A landing leg is screwed up against the thin floor of a drone's deck. The sheet alone would buckle, so a piece inside the deck has to lead the leg's forces into the nearest spar.

Datum is where the leg's vertical axis meets the floor's top face. The leg's head takes four M4 screws from above, on a 48 mm circle at 45 degrees to the spar. The spar is a level tube 32 mm across, with its axis 40 mm to the side and 19 mm up. It is pushed in lengthwise after this piece is in place. Beyond the spar stands the deck's side wall, with its inner face 59 mm from the datum.

Worst landing: 50 N sideways at the leg's foot, 404 mm below the floor, together with 240 N straight up. In flight the piece also helps to hang the floor, and what stands on it, from the spar, with far less force than a landing. The inside is dry in all but heavy rain, at -20 to 45 °C. 48 needed each year.

The job is to carry the leg's push and about 20 N m of bending across 40 mm from a flat screw pattern to a round tube. A plate, a sleeve and two ribs do that, and printing PA12 from powder makes them one piece.

The plate is 7 mm thick and 48 mm wide, with four 4.5 mm holes. The sleeve is as long as the plate is wide, so it also resists a leg that is pushed along the spar. Its 32.3 mm bore has lead-ins at both ends, since the spar arrives lengthwise, and leaves room for adhesive.

Two ribs, 4 mm thick, climb from the plate's far edge to the sleeve's top. They stand 8 mm to each side of the middle, clear of the screw heads. Just before the sleeve, plate and ribs together have a section modulus of about 1,600 mm³: (50 × 404 + 240 × 21.5) / 1,600 = 16 MPa.

CAD program (CadQuery, mm):

```python
"""Leg bracket."""

import cadquery as cq

SIDES = (1, -1)
CLEAR = {2.5: 2.9, 3: 3.4, 4: 4.5, 5: 5.5}
BOND = 0.3
LEAD_IN = 0.5
NODE_X = 270
DECK_Z = 954
SPAR_D = 32
LONG_SPAR_Z = 973
LEG_X = 230
LEG_SCREW_R = 24
LEG_PLATE_T = 7


def fitted_bore(d, length, origin):
    """A bore along Y for a fit, centred on the origin, with a lead-in at both ends."""
    r, end = d / 2, length / 2
    return (
        cq.Workplane("XY", origin=origin)
        .polyline([
            (0, -end),
            (r + LEAD_IN, -end),
            (r, LEAD_IN - end),
            (r, end - LEAD_IN),
            (r + LEAD_IN, end),
            (0, end),
        ])
        .close()
        .revolve(360, (0, 0), (0, 1))
    )


def make_leg_bracket():
    """Inside the deck: leads a leg's bending, and the weight of the floor, into the long spar"""
    reach, rise, half = NODE_X - LEG_X, LONG_SPAR_Z - DECK_Z, LEG_SCREW_R
    spar = (reach, 0, rise)

    part = (
        cq.Workplane("XY")
        .box(reach + half, 2 * half, LEG_PLATE_T, centered=(False, True, False))
        .translate((-half, 0, 0))
        .edges("|Z and <X")
        .fillet(6)
    )
    part = part.union(
        cq.Workplane("XZ", origin=spar).circle((SPAR_D + 5) / 2).extrude(half, both=True)
    )
    for s in SIDES:
        rib = (
            cq.Workplane("XZ")
            .workplane(offset=8 * s)
            .polyline([
                (2 - half, LEG_PLATE_T),
                (reach, LEG_PLATE_T),
                (reach - 5, rise + SPAR_D / 2 + 1),
            ])
            .close()
            .extrude(2, both=True)
        )
        part = part.union(rib)
    part = part.cut(fitted_bore(SPAR_D + BOND, 2 * half, spar))

    screws = (
        cq.Workplane("XY")
        .polarArray(LEG_SCREW_R, 45, 360, 4)
        .circle(CLEAR[4] / 2)
        .extrude(LEG_PLATE_T)
    )
    return part.cut(screws)


result = make_leg_bracket()
```
